This section of a servo motor's body grips the stator stack and sheds its heat. Datum: front joint face, z rearward.
- Stack: steel, 80.15 mm outside, z = 0 to 60. It must stop at z = 0 and stay gripped up to 150 °C.
- A 3 x 5 mm pin at the top, z = 54, enters the stack's keyway; its inner end lies 38.5 mm from the axis.
- Neighbours at z = 0 and z = 60 have sockets of 84 mm, 6.5 mm deep. Play after assembly: 0.08 mm. Gripping the stack swells the ends by about 0.06 mm.
- An O-ring 82 x 1 seals each joint.
- Four M4 tie screws pass at (±23.3, ±39.4).
- About 120 W of heat; 15 Nm about the axis; splash water outside.
- Outside no wider than 89 mm.
- 10,000 a year.

Between its joints the section never changes, so I extrude it in 6063-T6, which conducts heat well and needs no draft. The four 4.5 mm tie holes come with the profile. A 72 mm length is sawn, and both ends are turned down to 6 mm spigots.

- The bore is 80 mm, 0.15 mm under the stack. With 0.03 mm lost to an H7 bore, the remaining 0.12 mm equals the difference in expansion at 150 °C. Hoop stress averages 0.15 / 80 x 70,000 = 131 MPa at most, below the alloy's yield of about 170 MPa.
- The front spigot is bored only to 77 mm, which leaves a 1.5 mm shoulder to stop the stack.
- Spigots are turned to 83.86 mm, so that they have 0.08 mm of play once swollen.
- The wall beside the stack is 3.5 mm at the middle of each side. Under the rear O-ring groove 1.2 mm remains.

The model, in build123d:

```python
"""Stator housing."""

import math
from functools import cache
from build123d import *

HALF = 44.5  # half the frame size, and the height of the axis
STATOR_AT = 49
RING_AT = 109
STACK_L = RING_AT - STATOR_AT
LOBE_OUT, LOBE_ALONG = 39, 23  # centres of the eight lobes
BULGE_HALF = 16  # the sides' bulge is measured this far from their middle
STATOR_HALF = 43.5
SLIM = dict(corner=0.5, bulge=1.2, pad_r=None)  # section of front shield and stator housing
FLUTES, FLUTE_R = (-22.5, -19.5, 19.5, 22.5), 0.5  # fine grooves beside the label
TIE_ALONG, TIE_OUT = 23.3, 39.4  # outboard in their lobes, for 1.5 of wall to the sockets
TIES = [(i * TIE_ALONG, j * TIE_OUT) for j in (1, -1) for i in (1, -1)]
TIE_HOLE = 4.5
REGISTER_D = 84
REGISTER_L = 6
REGISTER_PLAY = 0.08
STATOR_PLAY = REGISTER_PLAY + 0.06  # as turned; the shrink fit swells the stator housing's spigots by the difference
GROOVE_D, GROOVE_W, GROOVE_FROM = 82.4, 1.4, 2  # O-ring groove, from the register's shoulder
LEAD = 0.5  # lead-in chamfers
STACK_D = 80
STOP_D = 77  # inside the shoulder that the stack stops on
STATOR_PIN = (3, 5)
STATOR_PIN_AT = 103
UP = (Align.CENTER, Align.CENTER, Align.MIN)


def profile(points, radius=0):
    """Half a section through the z axis, from (r, z) points; a third number rounds that corner."""
    with BuildSketch() as sketch:
        Polygon(*[p[:2] for p in points], align=None)
        for r, z, *own in points:
            if own or radius:
                fillet(sketch.vertices().sort_by_distance((r, z))[0], own[0] if own else radius)
    return Plane.XZ * sketch.sketch


def bulge_radius(bulge):
    return (BULGE_HALF**2 + bulge**2) / (2 * bulge)


def section(half, corner, bulge, pad_r):
    """The body's outline: a round core, three bulged sides, a flat top, and two lobes on each."""
    lobe = half - LOBE_OUT
    flank, core = LOBE_ALONG + lobe, half + corner
    with BuildSketch() as side:
        with Locations((half - bulge_radius(bulge), 0)):
            Circle(bulge_radius(bulge))
        Rectangle(HALF + 1, 2 * LOBE_ALONG, align=(Align.MIN, Align.CENTER), mode=Mode.INTERSECT)
        Rectangle(LOBE_OUT, 2 * flank, align=(Align.MIN, Align.CENTER))
        with Locations((LOBE_OUT, LOBE_ALONG), (LOBE_OUT, -LOBE_ALONG)):
            Circle(lobe)
        fillet([v for v in side.vertices() if v.X > LOBE_OUT + 0.1 and 1 < abs(v.Y) < LOBE_ALONG], 3)
    with BuildSketch() as outline:
        Circle(core)
        Rectangle(2 * LOBE_OUT - 2, 2 * LOBE_OUT - 2, mode=Mode.INTERSECT)
        with PolarLocations(0, 3, 180, 270):
            add(side.sketch)
        with Locations((0, half / 2)):
            RectangleRounded(2 * flank, half, pad_r or lobe)
        fillet([v for v in outline.vertices()
                if abs(math.hypot(v.X, v.Y) - core) < 0.01 and abs(min(abs(v.X), abs(v.Y)) - flank) < 0.01], 1.5)
    return outline.sketch


def register(z, way, play=REGISTER_PLAY):
    """(r, z) of a register's spigot, from its shoulder at z outward along way."""
    r, g = (REGISTER_D - play) / 2, GROOVE_D / 2
    steps = [(r, 0), (r, GROOVE_FROM), (g, GROOVE_FROM), (g, GROOVE_FROM + GROOVE_W), (r, GROOVE_FROM + GROOVE_W),
             (r, REGISTER_L - LEAD), (r - LEAD, REGISTER_L)]
    return [(x, z + way * s) for x, s in steps]


@cache
def stator_profile():
    """The extruded section, with stock in its bore."""
    with BuildSketch() as outline:
        add(section(STATOR_HALF, **SLIM))
        with Locations(*[(x, STATOR_HALF) for x in FLUTES]):
            Circle(FLUTE_R, mode=Mode.SUBTRACT)
        with Locations(*TIES):
            Circle(TIE_HOLE / 2, mode=Mode.SUBTRACT)
        Circle(STOP_D / 2 - 0.7, mode=Mode.SUBTRACT)
    return outline.sketch


STOP_BORE = [(STOP_D / 2 + LEAD, -REGISTER_L), (STOP_D / 2, LEAD - REGISTER_L), (STOP_D / 2, 0)]
STACK_BORE = [(STACK_D / 2 + LEAD, STACK_L + REGISTER_L), (STACK_D / 2, STACK_L + REGISTER_L - LEAD), (STACK_D / 2, 0)]
PIN_PLANE = Plane((0, STATOR_HALF, STATOR_PIN_AT - STATOR_AT), z_dir=(0, -1, 0))

end = STACK_L + REGISTER_L
with BuildPart() as housing:
    extrude(stator_profile(), amount=STACK_L)
    revolve(profile([(0, -REGISTER_L), *register(0, -1, STATOR_PLAY)[::-1], *register(STACK_L, 1, STATOR_PLAY), (0, end)]), Axis.Z)
    revolve(profile([(0, -REGISTER_L), *STOP_BORE, *STACK_BORE[::-1], (0, end)]), Axis.Z, mode=Mode.SUBTRACT)
    with Locations(PIN_PLANE):
        Cylinder(STATOR_PIN[0] / 2, STATOR_PIN[1], align=UP, mode=Mode.SUBTRACT)

result = housing.part
```
